- Links the front and rear lift levers on one side of a mower's deck, so that both turn by the same angle.
- Datum: the front pin's axis. The rear pin is 286 mm behind it.
- Front: a 9.95 mm pin. The gap for the bar between lever and spacer is 7.2 mm.
- Rear: a shoulder bolt, 12 mm in diameter, with a shoulder 7.2 mm long.
- The bar stays level while both pins swing through 53 degrees.
- Below, a lever boss comes within 22 mm of the straight line between the two pins. Above, a cross tube's surface comes within about 26 mm of it.
- Pull: 1,250 N at worst. A kick from the ground can reverse it.
- Dust, clippings and rain; no regular greasing.
- 1,200 are needed each year.

This is a plain link, so it is a flat bar with round ends, laser cut from 6.35 mm S235. That thickness leaves 0.85 mm of total play in the 7.2 mm gaps: the bar turns freely after coating and can't wander far sideways.

It is 24 mm wide. The weakest section is at the larger hole: (24 − 12.3) × 6.35 = 74 mm², so 1,250 N gives 17 MPa. Pushed instead of pulled, it would buckle only at about 13 kN over its 286 mm. Strength therefore doesn't set the width; there has to be enough steel round the holes, and 24 mm leaves nearly 6 mm beside the rear one. Half the width, 12 mm, also keeps 10 mm from the lever boss below.

The holes differ, 10.3 mm in front and 12.3 mm at the rear, to suit the two pins. The flat bar fits either side of the machine.

The part in CadQuery (millimetres):

```python
"""Tie bar. The origin lies midway between the two holes, in one face; the front pin's hole is at +x."""

import cadquery as cq

T_PLATE = 6.35
PIVOT_X = (48, 334)
PIN_HOLE = 10.3
LINK_D = 12

span = PIVOT_X[1] - PIVOT_X[0]
result = (
    cq.Workplane("XY")
    .slot2D(span + 24, 24)
    .moveTo(-span / 2, 0)
    .circle((LINK_D + 0.3) / 2)
    .moveTo(span / 2, 0)
    .circle(PIN_HOLE / 2)
    .extrude(T_PLATE)
)
```
